- Floor of a small four-rotor aircraft's body. It joins four arms and two legs, and spreads the heat of four speed controllers, each 25 x 13 mm, centred at (±34.5, ±49), and of a payload regulator, 13 x 20 mm, at (39.5, 30).
- Datum: body centre, x to the aircraft's left, y aft, mm.
- M3 points, mirrored about both axes: arm clamps (35, 100.1), (46, 81.1), (12.4, 87.1), (23.4, 68.1); legs (34.4, 15), (43.4, 15); power board (26, 22.5); tray posts (29, 60); shell (47, 64).
- Battery connector at (0, -97.5): body 15.6 x 8.2, M2.5 screws 20.5 apart.
- Payload socket at (41.5, -33): 10 mm thread, flat 4.6 from its axis.
- Cable collar at (-40, -33): 13 wide fore and aft, 8 across.
- Keep clear, with diameters: buzzer (0, -113.5), 12; button (9, 98), 9.5; aerial socket (-9, 98), 9.3; status lamp (0, 80), 5.8; two slanting aerial guides (±21, 101), 5.6.
- Shell's inner faces: those square to the arms lie 88.5 from centre, the side walls 50.7 at the waist.
- Hard landing: 300 N and 21 N m per leg, shared with a plate above; battery and payload pull down on the four tray posts with 270 N in all.
- Dry air; 200 a year.

The legs decide the material. In a hard landing I estimate 430 MPa beside a screw hole, so I choose 7075-T6, which yields near 500, in 1.5 mm sheet. That margin is thin and needs a drop test, with battery and full payload aboard. Water-jet cutting makes every hole and window in one pass without tooling. A laser would leave a softened, finely cracked edge in 7075, just where the stress peaks. Anodising follows.

The outline reaches 86 mm from centre toward each arm, enough to carry the outer clamps inside the shell. Notches at nose and tail leave room for buzzer, button, aerial socket and aerial guides.

Windows along the centre line and between each pair of clamps save mass and let air through; the rearmost on the centre line also clears the status lamp. The metal under the speed controllers and the regulator stays whole, because it is their heat path. The payload socket's hole has a flat, so the socket cannot turn when its nut is tightened. The cable opening leaves 0.4 mm round its collar.

The part in build123d (millimetres):

```python
"""Lower plate. It also spreads the speed controllers' heat to the arms and legs."""

import math
from build123d import *

def sin(degrees):
    return math.sin(math.radians(degrees))


def cos(degrees):
    return math.cos(math.radians(degrees))


DIAGONAL = 450
MOTOR_XY = DIAGONAL / 2 * cos(45)
ARM_SWEEP = 30
ROTORS = {  # side in x, side in y, hand (1 is anticlockwise from above), blade angle at rest
    "front right": (-1, -1, 1, -30),
    "front left": (1, -1, -1, 37),
    "rear left": (1, 1, 1, -41),
    "rear right": (-1, 1, -1, 48),
}
M3_COARSE = 3.6
M25_CLEAR = 2.9
CLAMPS_AT = (137, 163)
CLAMP_PITCH = 22
LOWER_T = 1.5
PLATE_HOLE = 3.2
PLATE_R = 2
PLATE_FACET = 86
NOSE_NOTCH, TAIL_NOTCH = (10, -105), (17, 92.5)  # room for buzzer, button and aerial leads
ROOT_WINDOW, BOARD_WINDOW, AIR_WINDOW, AIR_WINDOW_Y, INLET_WINDOW, INLET_Y = (14, 26), (34, 48), (26, 26), 46, (12, 20), 76
CANOPY_POSTS, TRAY_POSTS = (47, 64), (29, 60)
FACET = 90  # from the centre to the outside of the four shell faces that the arms pass through; the inside is at 88.5
WAIST_Y = 49
PRINT_PLAY = 0.4
LEAD_PORT, LEAD_PORT_AT, COLLAR_T = (11, 6), (-40, -33), 1  # passes the JST GH plugs of the spare CAN, I2C and servo leads; its collar lines the plate's edge
LEG_ANGLE, SKID_X, STRUT_L = 20, 110, 188
TEE_SEAT_Z = 8
LEG_SEAT_Z = -9
LEG_ROWS, LEG_ROW_Y = (-5.5, 3.5), 15  # in the face that meets the plate
LEG_SCREWS = [(x, y) for x in LEG_ROWS for y in (-LEG_ROW_Y, LEG_ROW_Y)]
LEG_L = TEE_SEAT_Z + STRUT_L - LEG_SEAT_Z
LEG_X = SKID_X - LEG_L * sin(LEG_ANGLE)
XT60_AT = (0, -97.5)
XT60_BODY = (15.6, 8.2)
XT60_SCREW_PITCH = 20.5
POWER_SCREWS = (26, 22.5)
PAYLOAD_AT = (41.5, -33)
PAYLOAD_THREAD = 10
PAYLOAD_FLAT = 4.6


def corners(x, y):
    return [(sx * x, sy * y) for sx, sy, _, _ in ROTORS.values()]


STACK_HOLES = corners(*POWER_SCREWS)
ARMS = [Location((sx * MOTOR_XY, sy * MOTOR_XY, 0), (0, 0, math.degrees(math.atan2(-sy * sin(ARM_SWEEP), -sx * cos(ARM_SWEEP))))) for sx, sy, _, _ in ROTORS.values()]
CLAMPS = [arm * Pos(at, 0, 0) for arm in ARMS for at in CLAMPS_AT]
CLAMP_HOLES = [tuple((clamp * Pos(0, side * CLAMP_PITCH / 2, 0)).position)[:2] for clamp in CLAMPS for side in (-1, 1)]
SOCKET_HOLES = [(side * (LEG_X + x), side * y) for side in (1, -1) for x, y in LEG_SCREWS]


def facet_y(x, facet=FACET):
    return (facet - x * cos(ARM_SWEEP)) / sin(ARM_SWEEP)


def both_sides(half):
    return half + [(-x, y) for x, y in reversed(half)]


def plate_outline(waist):
    """The plate reaches out to the four outer clamps, and leaves the nose free for the buzzer and the tail for button and aerials."""
    nose, tail = -facet_y(34.5, PLATE_FACET), facet_y(38.5, PLATE_FACET)
    return [NOSE_NOTCH, (17, nose), (34.5, nose), *[(x, -y) for x, y in reversed(waist)], *waist, (38.5, tail), (30, tail), TAIL_NOTCH]


ROOTS = [arm * Pos(sum(CLAMPS_AT) / 2, 0, 0) for arm in ARMS]

with BuildPart() as plate:
    with BuildSketch() as flat:
        Polygon(*both_sides(plate_outline([(50, WAIST_Y), (53, facet_y(53, PLATE_FACET))])), align=None)
        fillet(flat.vertices(), PLATE_R)
        for places, d in ((CLAMP_HOLES + SOCKET_HOLES + STACK_HOLES + corners(*TRAY_POSTS), PLATE_HOLE), (corners(*CANOPY_POSTS), M3_COARSE)):
            with Locations(*places):
                Circle(d / 2, mode=Mode.SUBTRACT)
        with Locations(XT60_AT):
            RectangleRounded(XT60_BODY[0] + 0.4, XT60_BODY[1] + 0.4, 0.5, mode=Mode.SUBTRACT)
            SlotCenterToCenter(XT60_SCREW_PITCH, M25_CLEAR, mode=Mode.SUBTRACT)
        with BuildSketch(mode=Mode.SUBTRACT):  # a flat clocks the payload socket
            with Locations(PAYLOAD_AT):
                Circle(PAYLOAD_THREAD / 2 + 0.15)
                with Locations((PAYLOAD_FLAT + 0.15, 0)):
                    Rectangle(PAYLOAD_THREAD, PAYLOAD_THREAD, align=(Align.MIN, Align.CENTER), mode=Mode.SUBTRACT)
        with Locations(LEAD_PORT_AT):
            SlotOverall(*[size + 2 * (COLLAR_T + PRINT_PLAY) for size in LEAD_PORT], rotation=90, mode=Mode.SUBTRACT)
        with Locations(*ROOTS):
            RectangleRounded(*ROOT_WINDOW, 4, mode=Mode.SUBTRACT)
        with GridLocations(0, 2 * INLET_Y, 1, 2):
            RectangleRounded(*INLET_WINDOW, 4, mode=Mode.SUBTRACT)
        with GridLocations(0, 2 * AIR_WINDOW_Y, 1, 2):
            RectangleRounded(*AIR_WINDOW, 6, mode=Mode.SUBTRACT)
        RectangleRounded(*BOARD_WINDOW, 8, mode=Mode.SUBTRACT)
    extrude(amount=LOWER_T)

result = plate.part
```
